The left half of a drone's wing needs a hard inner end that passes its load to the pod. From the leading edge on the centre plane, x runs aft, y outboard and z up from the flat underside. The section is flat-bottomed, 335 mm long and 39 mm thick, and the foam panel starts at y = 84. A 23 mm spar tube starts at y = 3, at x = 84 and z = 17; a 20 mm joiner runs on through the centre to the other half, which rises equally at 2.5°. A soft seat supports the underside from y = 48 to 58. An 8 mm rubber cord at y = 75 crosses the top and turns down round the trailing edge with 130 N of pull. The pod's hatch has corners at x = 10 and 320, y = 40, to locate the wing. A 20 × 8 × 14 mm socket faces down at x = 118, y = 24. At 4 g this side carries about 116 N. Forty a year.

Spar, seat and cord all load this short length, and foam would crush there. I print it in PA12 powder, which allows a thin aerofoil shell with ribs and sockets inside, and needs no mould for 40 pieces.

The shell is 1 mm thick. One 1.5 mm rib stands over the seat and another under the cord, so both loads go straight into a web. A sleeve with a 1.3 mm wall, bored to 23.2 mm, is bonded round the spar and ties the ribs to it. Round windows through the ribs save weight, pass the leads and let powder out.

The trailing edge is only 2 mm thick, too sharp for a cord that turns there under 130 N. A 5 mm round lip and a wedge 55 mm long and 4 mm deep thicken it. The wedge starts at y = 60, clear of the seat, and the lip at y = 66.

Two 8 mm pegs with tapered tips reach 15 mm below the underside, into the hatch's corners. The inner face leans by 2.5° to meet the other half.

The part in build123d (millimetres):

```python
"""Root box left. Outboard is -y here: the part runs from y = 0 to y = -84."""

from math import sqrt
from build123d import *

LEFT, RIGHT = -1, 1
GLUE = 0.1  # bond line
LOW = (Align.CENTER, Align.CENTER, Align.MIN)
BELLY = -209
HATCH = (505, 815, 40)  # under the wing: from and to, with the leading edge at 495, and half width
SEAT_Y, SEAT_WIDTH = 48, 10
PLUG = (20, 8, 14)
PITCH = 9  # degrees that the drone stands nose up on the ground
PAD_FRONT = 350
PAD_DEPTH = 100
PAD_TROUGH = (76, 2)
PAD_SQUEEZE = 1
ROOT_CHORD = 335
INNER_DIHEDRAL = 2.5
NOSE_HEIGHT, FLAT_FROM, EDGE_HEIGHT = 3.5, 8, 0.6
UPPER = [(1.25, 5.45), (5, 7.9), (10, 9.6), (20, 11.36), (30, 11.7), (40, 11.4), (50, 10.5), (60, 9.15), (80, 5.3)]
LOWER = [(1, 1.75), (4, 0.4)]
RIB = 3
ROOT_BOX, ROOT_WALL, ROOT_CELLS, ROOT_EDGE, ROOT_LIP = 84, 1, [(3, 52), (53.5, 75), (76.5, 83)], 311, (333.5, 1.2, 5, 66)  # a rib stands over the seat and one under the cord
ROOT_HEEL, ROOT_HEEL_Y = (55, 4), SEAT_Y + SEAT_WIDTH + 2  # a wedge beside the seat thickens the trailing edge under the cord: length, depth
ROOT_KEYS, ROOT_KEY_Y, ROOT_KEY = [(15, 22), (316, 1)], HATCH[2] - 5, (8, 15)  # they drop into the corners of the hatch
RIB_WINDOWS, ROOT_WINDOWS = [(42, 16, 18), (150, 18, 22), (182, 16, 20), (268, 8.5, 9)], [(118, 19, 24), (210, 14.5, 18), (238, 12, 14)]  # x, z, diameter
SPAR_X = 84
SPAR_Z = 17
SPAR_SLEEVE = 1.3
INNER_SPAR_D = 23
JOINER_D = 20
ROOT_Y = 24
ROOT_PLUG_X = 118
COUPLINGS_X = (144, 155)
COUPLING = (6, 20)


def aerofoil(y, x0, chord, thin=1):
    """The wing's section at a station; thin draws it in toward its chord line."""
    def at(x, z):
        middle = NOSE_HEIGHT + (EDGE_HEIGHT / 2 - NOSE_HEIGHT) * x / 100
        rise = (z - middle) * (thin + (1 - thin) * (x / 100) ** 8)
        return Vector(x0 + x * chord / 100, y, (middle + rise) * chord / 100)

    nose, flat, foot, edge = at(0, NOSE_HEIGHT), at(FLAT_FROM, 0), at(100, 0), at(100, EDGE_HEIGHT)
    upper, lower = [(0, NOSE_HEIGHT), *UPPER, (100, EDGE_HEIGHT)], [(0, NOSE_HEIGHT), *LOWER, (FLAT_FROM, 0)]
    curves = []
    for table, way, leaving in ((upper, 1, edge - at(96, 1.6)), (lower, -1, (foot - flat) * 4 / (100 - FLAT_FROM))):
        last = table[-1][0]
        rates = [Vector(0, 0, way * thin * chord * (0.175 if way > 0 else 0.052)), leaving * last / 2]
        curves.append(Edge.make_spline([at(*p) for p in table], rates, parameters=[sqrt(x / last) for x, _ in table], scale=False))
    return Wire([curves[0], Edge.make_line(edge, foot), Edge.make_line(foot, flat), curves[1]])


def rod(a, b, d):
    """A plain cylinder from a to b."""
    a, b = Vector(a), Vector(b)
    return Solid.make_cylinder(d / 2, (b - a).length, Plane(a, z_dir=b - a))


def turned(profile):
    """A body of revolution from points of radius and height."""
    with BuildPart() as body:
        with BuildSketch(Plane.XZ):
            Polygon(*profile, align=None)
        revolve(axis=Axis.Z)
    return body.part


def rib_windows(y0, y1, windows=RIB_WINDOWS):
    return [rod((x, y0, z), (x, y1, z), d) for x, z, d in windows]


PAD_TOP = BELLY + PAD_TROUGH[1] + PAD_SQUEEZE
STANCE = Pos(0, 0, -(Rot(0, PITCH, 0) * Pos(PAD_FRONT, 0, PAD_TOP - PAD_DEPTH)).position.Z) * Rot(0, PITCH, 0)


def at(x, y=0, z=0):
    return STANCE * Pos(x, y, z)


side = LEFT

section_, (key_d, key_length), (lip_x, lip_z, lip_d, lip_y) = Face(aerofoil(0, 0, ROOT_CHORD)), ROOT_KEY, ROOT_LIP
key, end = [(0, -key_length), (key_d / 4, -key_length), (key_d / 2, 5 - key_length)], side * ROOT_BOX
with BuildSketch() as room:
    add(Plane.XZ.to_local_coords(section_))
    split(bisect_by=Plane.YZ.offset(ROOT_EDGE), keep=Keep.BOTTOM)
    offset(amount=-ROOT_WALL)
with BuildPart() as box:
    extrude(section_, ROOT_BOX, dir=(0, side, 0))
    for y0, y1 in ROOT_CELLS:
        extrude(Plane.XZ.offset(-side * y0) * room.sketch, y1 - y0, dir=(0, side, 0), mode=Mode.SUBTRACT)
    add(rib_windows(0, end, RIB_WINDOWS + ROOT_WINDOWS), mode=Mode.SUBTRACT)
    add([rod((SPAR_X, 0, SPAR_Z), (SPAR_X, end, SPAR_Z), INNER_SPAR_D + 2 * (GLUE + SPAR_SLEEVE)), rod((lip_x, side * lip_y, lip_z), (lip_x, end, lip_z), lip_d)])
    with BuildSketch(Plane.XZ.offset(-side * ROOT_HEEL_Y)):
        Polygon((ROOT_CHORD - ROOT_HEEL[0], 0), (ROOT_CHORD, -ROOT_HEEL[1]), (ROOT_CHORD, 0), align=None)
    extrude(amount=ROOT_BOX - ROOT_HEEL_Y, dir=(0, side, 0))
    add([Pos(x, side * ROOT_KEY_Y) * turned([*key, (key_d / 2, top), (0, top)]) for x, top in ROOT_KEYS])
    with Locations((ROOT_PLUG_X, side * ROOT_Y)):
        Box(PLUG[0] + 4, PLUG[1] + 4, PLUG[2] + 2, align=LOW)
        Box(PLUG[0] + 2 * GLUE, PLUG[1] + 2 * GLUE, PLUG[2], align=LOW, mode=Mode.SUBTRACT)
        Box(PLUG[0] - 4, PLUG[1] - 2, PLUG[2] + 2, align=LOW, mode=Mode.SUBTRACT)
    for x in COUPLINGS_X if side == RIGHT else ():
        with Locations((x, ROOT_Y)):
            Cylinder(COUPLING[0] / 2 + 2, COUPLING[1] / 2 + 2, align=LOW)
            Cylinder(COUPLING[0] / 2 + GLUE, COUPLING[1] / 2, align=LOW, mode=Mode.SUBTRACT)
            Cylinder(COUPLING[0] / 2 - 1, COUPLING[1] / 2 + 2, align=LOW, mode=Mode.SUBTRACT)
    add([rod((SPAR_X, side * y, SPAR_Z), (SPAR_X, end, SPAR_Z), d) for y, d in ((RIB, INNER_SPAR_D + 2 * GLUE), (0, JOINER_D + 1))], mode=Mode.SUBTRACT)
    split(bisect_by=Plane(Rot(-side * (INNER_DIHEDRAL + 90), 0, 0)))

result = box.part
```
